Grip a screened data cable of 5.8 to 8.4 mm against a 50 N pull, and press its folded-back braid against the metal neck it enters. Quantity: 500,000 a year, in dry rooms.

Measured from the neck's rear end: the neck has a bore of 8.6, which widens to 9.5 over its last 1.0. A sleeve that screws onto the neck has a flange facing it, 2.5 behind the neck's end when the clamp begins to bite, and up to 0.7 closer when tight. Thick cable may keep it further back. Inside the sleeve the free diameter next to the flange is 10.5, and the flange's hole is 8.6. The sleeve turns as it is tightened, but the cable must not be twisted.

The clamp has to close by 2.6 mm in diameter between the thickest and thinnest cable, so I use flexible claws on a ring, moulded in PA6.

The ring is 10.3 across and 0.7 thick, with a bore of 8.6. It lies loose against the flange, so the sleeve can turn without the cable. Eight claws, separated by gaps of 0.9, reach 4.0 forward, the last 2.2 of it inside the neck. Each has a thinner neck near the ring, where it bends, and a thicker back. The backs measure 9.1 across, more than the bore, so the mouth forces them inward as the sleeve advances. The braid lies between them and the metal.

The teeth at the tips stand 6.2 apart as moulded. A cable of 5.8 is reached by the wedge; one of 8.4 spreads the claws first. That spread strains them most, and it and the 50 N grip are to be tested. Claws and gaps all open along the mould's pull.

CAD program (CadQuery, mm):

```python
"""Cable collet. Its claws as moulded; a thick cable spreads them.

y runs along the cable, and the claws point toward -y; the neck's rear end is at y = 31.8.
"""

import cadquery as cq

DRAFT = 0.5
COLLAR_BORE = 8.6
COLLET_D, COLLET_RING, CLAWS, CLAW_GAP = 10.3, 0.7, 8, 0.9
CLAW = [(4.9, 0), (4.6, 1), (4.55, 2), (4.2, 3.1), (3.35, 4), (3.1, 4)]  # radius, and length from the ring: root, neck, back, nose and tooth
FLANGE_Y = 34.3


root = FLANGE_Y - COLLET_RING
ring = [(COLLAR_BORE / 2, root), (COLLAR_BORE / 2, FLANGE_Y), (COLLET_D / 2, FLANGE_Y), (COLLET_D / 2, root)]
body = (
    cq.Workplane("XY")
    .polyline(ring + [(r, root - length) for r, length in CLAW])
    .close()
    .revolve(360, (0, 0, 0), (0, 1, 0))
)
gaps = (
    cq.Workplane("XZ", origin=(0, root, 0))
    .polarArray(COLLAR_BORE / 2, 0, 360, CLAWS)
    .rect(COLLAR_BORE / 2, CLAW_GAP)
    .extrude(CLAW[-1][1], taper=-DRAFT)
)

result = body.cut(gaps)
```
